A toy quadcopter carries its battery under the belly, in a part that also closes the hub. Heights z grow toward the feet; +y is the nose.

- The cell is 43 x 25 x 9 mm, with its last 8 mm taped to 25.8 x 9.3. It slides out toward the tail without tools, at every flight, and must not creep out in the air.
- A foam pad, 3 mm thick, is squeezed to 2 mm between this part and the cell.
- The hub's rim is at z 18, with 1.6 mm screws at (±24.5, ±16.2) and (±14.3, ±23.6).
- Four light covers start 35.5 mm from the centre on the diagonals. Their tongues, 9.4 wide and 1 thick, lie on the rim, reach in to 32.2 mm from the centre and must be kept down.
- A power socket, 4.8 mm wide, lies in an open tray along y = -30.8, its top falling from z 19.7 at x 1 to z 14.8 at x 14.7. It must be shut in.
- Nothing may reach past z 35.8.
- 100,000 a year, from a tool that opens straight.

Every battery change bends a catch, so I choose unfilled nylon. The catch is a tongue in the deck, 19.5 mm long and 1.6 thick. Its tip goes down about 3 mm, a surface strain of 1.5 x 1.6 x 3 / 19.5² = 2%. Unfilled nylon bears that at every change; glass-filled nylon, good for only about 1% when bent often, would crack in time.

The cell lies in a tunnel 26.4 mm wide and 11 high: 9 for the cell and 2 for the squeezed pad. A stop at the nose and the catch's barb stand 43.7 mm apart, so a cell 0.5 mm too long still latches. The barb is 2.2 mm high, to reach past the cell's rounded edge.

A window in the deck under the tunnel lets the tool's core rise straight through, so no side core is needed. The roof is pierced to two straps and a keel, with low ribs that end at z 33.8.

Notches in the deck's edge hold the covers' tongues, and two fingers at the tail reach down over the socket.

The part in build123d (millimetres):

```python
"""Centre frame."""

import functools
import math
from build123d import *

ARM_ANGLES = (45, 135, 225, 315)  # front left, front right, rear right, rear left
WALL, INSIDE_R = 1.1, 0.5
CLEAR_16 = 1.9
BOSS_16 = 3.6
RIM_Z = 18
LOBE_R = 34
HUB_L = 53
HUB_Z = 12.7
FRAME_SCREWS = [(sx * x, sy * y) for x, y in ((24.5, 16.2), (14.3, 23.6)) for sx in (1, -1) for sy in (1, -1)]
CANOPY_SCREWS = [(sx * 10, sy * 25) for sx in (1, -1) for sy in (1, -1)]
KEEPER_XS, KEEPER_LAP = (7, 12.4), 1.2  # two fingers of the centre frame shut the socket in
DECK_Z, RIDGE_Z = 20.3, 22
DECK_OUTLINE = ((0, 26.1), (14.5, 26.1), (20.5, 29.2), (29.4, 19.8), (22.8, 6.3), (22.8, 0))
RIDGE_OUTLINE = ((14, 0), (14, 20.2), (20.4, 26.6), (26.4, 20.6), (22.2, 16.4), (22.2, 0))
RIDGE_HOLLOW = ((16.2, 0), (16.2, 19.4), (20.4, 23.6), (23.4, 20.6), (20.4, 17.6), (20.4, 0))
SLOT_X, SLOT_W = 19.1, 2.6
SLOTS = ((1, 4, 16.5), (1, -15.5, -2.6), (-1, 10, 16.5), (-1, -15.5, -8.6))  # side, from y, to y
SERVICE_WINDOW = (-18.3, 0.4, 4.2, 14)  # x, y, width, length
CRADLE_W, CRADLE_L, CRADLE_Z, CRADLE_DRAFT, CRADLE_MOUTH = 26.4, 29, 31.3, 4, 1.6
CRADLE_WINDOW_X, CRADLE_WINDOW_W, CRADLE_WINDOW_L = 8.6, 7.2, 21
CRADLE_PAD_Y, CRADLE_PAD_W, CRADLE_PAD_L, CRADLE_PAD_H, GATE_PIP_D = 9.8, 7, 5.6, 0.5, 2.2
CRADLE_RIB_W, STRAP_RIB_H, KEEL_RIB_H, EYE_X, EYE_Y, EYE_R = 0.8, 1.4, 0.8, 7, 11, 2
NOSE_LIP_W, NOSE_LIP_Y, NOSE_LUG_Y, NOSE_LUG_R = 28, 27.4, 26.6, 2
CATCH_ROOT_X, CATCH_END_X, CATCH_Y, CATCH_W, CATCH_T, CATCH_SLOT = 11.5, -8, -22, 4, 1.6, 1  # a sprung tongue in the deck behind the cell
BARB_L = 4.5
BARB_H = 2.2
BATTERY_L = 43
BATTERY_FRONT = 21
BATTERY_PLAY = 0.7  # ahead of the cell, so that the barb also rises behind the longest one
PLUG_Y = -30.8
PLUG_Z = 16.8
PLUG_TILT = 20
SOCKET_H = 6.2
SOCKET_BODY_W = 4.8
TONGUE_W = 9.4


def tan(degrees):
    return math.tan(math.radians(degrees))


def post(x, y, z0, z1, d0, d1=None):
    """An upright cylinder, or a cone from d0 at z0 to d1 at z1."""
    where = Plane(origin=(x, y, z0))
    if d1 is None:
        return Solid.make_cylinder(d0 / 2, z1 - z0, where)
    return Solid.make_cone(d0 / 2, d1 / 2, z1 - z0, where)


def frustum(x, y, z0, z1, lower, upper):
    """An upright block whose (length, width) changes from lower at z0 to upper at z1."""
    with BuildPart() as block:
        for z, size in ((z0, lower), (z1, upper)):
            with BuildSketch(Plane(origin=(x, y, z))):
                Rectangle(*size)
        loft(ruled=True)
    return block.part


def mirrored_outline(quarter, both=True):
    """A face from the points of one quarter: mirrored front to back and, if both, left to right."""
    half = [*quarter, *((x, -y) for x, y in reversed(quarter) if y)]
    points = half + [(-x, y) for x, y in reversed(half) if x] if both else half
    return Face(Wire.make_polygon([p for p in reversed(points) if p[0] and p[1]]))


def plug_place():
    """The power socket's mouth; its x runs into the socket."""
    return Pos(0, PLUG_Y, PLUG_Z) * Rot(0, PLUG_TILT, 0)


def over_socket(height, end=40):
    """What lies higher than this over the power socket's axis, as far along it as end."""
    return plug_place() * Solid.make_box(40 + end, 30, 30, Plane(origin=(-40, -15, height)))


def cradle_room(grown=0.0, longer=0.0):
    """The battery's tunnel, from under the deck to the straps; grown by a wall it is the cradle's outside."""
    low, width, length = RIM_Z - 1, CRADLE_W + 2 * grown, CRADLE_L + longer
    rise = CRADLE_Z + grown - low
    with BuildPart() as room:
        add(frustum(0, 0, low, CRADLE_Z + grown, (width + 0.3, length + 2 * rise * tan(CRADLE_DRAFT)), (width, length)))
        fillet(room.edges().group_by(Axis.Z)[-1].filter_by(Axis.Y), INSIDE_R + grown / 2)
    return room.part


@functools.cache
def deck_outline(inset=0.0):
    with BuildSketch() as outline:
        add(mirrored_outline(DECK_OUTLINE))
        Circle(LOBE_R, mode=Mode.INTERSECT)
        if inset:
            offset(amount=-inset, kind=Kind.INTERSECTION)
    return outline.sketch


def nose_lip():
    with BuildSketch() as lip:
        with Locations((0, NOSE_LIP_Y - 1)):
            Rectangle(NOSE_LIP_W, 2)
        with Locations([(x, NOSE_LUG_Y) for x, y in CANOPY_SCREWS if y > 0]):
            Circle(NOSE_LUG_R)
    return lip.sketch


def cell_barb():
    """The barb on the deck's tongue: square toward the cell, with a ramp for its way in."""
    face, back = BATTERY_FRONT - BATTERY_L, CATCH_Y - CATCH_W / 2
    with BuildPart() as barb:
        with BuildSketch(Plane.YZ.offset(CATCH_END_X)):
            Polygon((back, DECK_Z), (face, DECK_Z), (face, DECK_Z + BARB_H), (face - 0.3, DECK_Z + BARB_H), align=None)
        extrude(amount=BARB_L, dir=(1, 0, 0))
    return barb.part


def socket_keepers():
    """Two fingers that reach from the deck's edge down on to the power socket."""
    root, knee, tip = 0.5 - DECK_OUTLINE[0][1], -HUB_L / 2 - 0.8, PLUG_Y + SOCKET_BODY_W / 2 - KEEPER_LAP
    with BuildPart() as keepers:
        with BuildSketch(*(Plane.YZ.offset(x) for x in KEEPER_XS)):
            Polygon((tip, HUB_Z), (knee, HUB_Z), (knee, RIM_Z), (root, RIM_Z), (root, DECK_Z - 0.5), (tip, DECK_Z - 1.3), align=None)
        extrude(amount=WALL / 2, both=True)
        add(over_socket(SOCKET_H / 2), mode=Mode.INTERSECT)
    return keepers.part


@functools.cache
def make_centre_frame():
    top = CRADLE_Z + WALL
    with BuildPart() as frame:
        extrude(deck_outline().moved(Pos(0, 0, RIM_Z)), DECK_Z - RIM_Z, dir=(0, 0, 1))
        chamfer(frame.edges().group_by(Axis.Z)[-1], 0.4)
        for turn in (0, 180):
            extrude(mirrored_outline(RIDGE_OUTLINE, False).moved(Pos(0, 0, DECK_Z - 0.3) * Rot(0, 0, turn)), RIDGE_Z - DECK_Z + 0.3, dir=(0, 0, 1), taper=22)
        extrude(deck_outline(WALL).moved(Pos(0, 0, RIM_Z)), DECK_Z - WALL - RIM_Z, dir=(0, 0, 1), mode=Mode.SUBTRACT)
        for turn in (0, 180):
            extrude(mirrored_outline(RIDGE_HOLLOW, False).moved(Pos(0, 0, RIM_Z) * Rot(0, 0, turn)), RIDGE_Z - WALL - RIM_Z, dir=(0, 0, 1), mode=Mode.SUBTRACT)
        # Cradle: two straps and a keel over a window in the deck
        add(cradle_room(WALL).split(Plane.XY.offset(DECK_Z - WALL)))
        add(cradle_room(longer=CRADLE_MOUTH), mode=Mode.SUBTRACT)
        with BuildSketch(Plane.XY.offset(top)):
            with GridLocations(2 * EYE_X, 2 * EYE_Y, 2, 2):
                Circle(EYE_R)
                Circle(EYE_R - CRADLE_RIB_W, mode=Mode.SUBTRACT)
            Rectangle(CRADLE_W, 2 * EYE_Y, mode=Mode.SUBTRACT)
            with GridLocations(0, 2 * CRADLE_PAD_Y, 1, 2):
                RectangleRounded(CRADLE_PAD_W, CRADLE_PAD_L, 0.6)
        extrude(amount=CRADLE_PAD_H)
        with BuildSketch(Plane.XY.offset(top)):
            with GridLocations(2 * CRADLE_WINDOW_X - CRADLE_WINDOW_W - CRADLE_RIB_W - 0.2, 0, 2, 1):
                Rectangle(CRADLE_RIB_W, CRADLE_L - 1.2)
        extrude(amount=KEEL_RIB_H)
        with BuildSketch(Plane.XY.offset(top)):
            with GridLocations(0, CRADLE_L - 1.2, 1, 2):
                Rectangle(CRADLE_W, CRADLE_RIB_W)
            Circle(GATE_PIP_D / 2)
        extrude(amount=STRAP_RIB_H)
        with BuildSketch(Plane.XY.offset(CRADLE_Z)):
            with GridLocations(2 * CRADLE_WINDOW_X, 0, 2, 1):
                RectangleRounded(CRADLE_WINDOW_W, CRADLE_WINDOW_L, 1.2)
        extrude(amount=WALL, mode=Mode.SUBTRACT)
        add(frustum(0, BATTERY_FRONT + BATTERY_PLAY + 0.6, DECK_Z, DECK_Z + 3.5, (16, 1.2), (15.6, 1)))  # the battery's stop
        # The nose lip with its two lugs, the cell's catch and the socket's keepers
        extrude(nose_lip().moved(Pos(0, 0, DECK_Z - WALL)), WALL, dir=(0, 0, 1))
        with BuildSketch(Plane.XY.offset(DECK_Z - WALL)):
            with Locations((CATCH_ROOT_X, CATCH_Y)):
                Rectangle(CATCH_ROOT_X - CATCH_END_X + CATCH_SLOT, CATCH_W + 2 * CATCH_SLOT, align=(Align.MAX, Align.CENTER))
        extrude(amount=WALL, mode=Mode.SUBTRACT)
        with BuildSketch(Plane.XY.offset(DECK_Z)):
            with Locations((CATCH_END_X, CATCH_Y)):
                Rectangle(CATCH_ROOT_X + CATCH_T - CATCH_END_X, CATCH_W, align=(Align.MIN, Align.CENTER))
        extrude(amount=-CATCH_T)
        add(cell_barb())
        add(socket_keepers())
        # Slots in the side rails
        with BuildSketch(Plane.XY.offset(RIM_Z)):
            for side, y0, y1 in SLOTS:
                with Locations((side * SLOT_X, (y0 + y1) / 2)):
                    RectangleRounded(SLOT_W, y1 - y0, 1)
            with Locations(SERVICE_WINDOW[:2]):
                RectangleRounded(*SERVICE_WINDOW[2:], 0.6)
            with Locations((SLOT_X + 0.5, 0.6)):
                Circle(0.7)
        extrude(amount=RIDGE_Z - RIM_Z, mode=Mode.SUBTRACT)
        # Notches for the covers' tongues, and screw bosses
        with BuildSketch(Plane.XY.offset(RIM_Z)):
            with PolarLocations(LOBE_R - 0.5, 4, ARM_ANGLES[0]):
                Rectangle(4, TONGUE_W + 0.6)
        extrude(amount=DECK_Z - WALL - RIM_Z, mode=Mode.SUBTRACT)
        add([post(x, y, RIM_Z, DECK_Z, BOSS_16 + 0.2) for x, y in FRAME_SCREWS])
        add([post(x, y, RIM_Z, DECK_Z, CLEAR_16) for x, y in FRAME_SCREWS], mode=Mode.SUBTRACT)
    return frame.part


result = make_centre_frame()
```
